Two small holes in the front of a curtain opener serve a status lamp and a daylight sensor. Both components sit on a circuit board well behind the wall, and light has to get from hole to board and back.

Depths from the housing's outer face, the same at both places:
- Hole in the skin: 1.6 mm across for the lamp, 2.3 mm for the sensor, down to 1.0 mm.
- Round socket behind it, from 1.0 to 8.0 mm deep. It is 2.89 mm across at its floor and widens by 0.6° a side to 3.04 mm, with a small lead-in at the mouth.
- Board face at 16.95 mm. Keep 2 mm in front of it free for the components.

One part should serve both places. It must stay put when the opener is knocked. Indoors, 0 to 45 °C. Needed: 200,000 a year.

A clear rod does this job, and at 13.8 mm long it ends 2.15 mm short of the board. Polycarbonate is clear and tough, and it moulds to shape with no further work.

The rod is 3.0 mm across at its thickest, 8 mm from the front end, and tapers by 0.6° toward both ends. The front taper matches the socket, so the rod slides in easily and seats with a thin gap of about 0.03 mm a side for glue.

I put the mould's parting line and the gate at that thickest section. Both end faces, where the light passes, then come from polished steel without a mark. A 0.2 mm chamfer on the front end helps it into the socket. Both holes are smaller than the rod, so the same part suits lamp and sensor.

The model, in FreeCAD:

```python
"""Light guide, from its front end (z = 0), which sits 1.0 mm below the housing's outer face, inward to the board."""

import math
import FreeCAD as App
import Part
from FreeCAD import Vector

FINE = 0.6
GUIDE_D = 3
GUIDE_L = 13.8
GUIDE_SEAT = 8


def post(start, end, d, draft=FINE):
    """Round boss along z from start to end; it narrows on the way by the draft."""
    length = abs(end - start)
    end_radius = d / 2 - length * math.tan(math.radians(draft))
    way = Vector(0, 0, math.copysign(1, end - start))
    return Part.makeCone(d / 2, end_radius, length, Vector(0, 0, start), way)


front, back = [post(GUIDE_SEAT, end, GUIDE_D) for end in (0, GUIDE_L)]
guide = front.fuse(back).removeSplitter()
front_edges = [e for e in guide.Edges if abs(e.CenterOfMass.z) < 0.01]
guide = guide.makeChamfer(0.2, front_edges)

result = guide
Part.show(result)
```
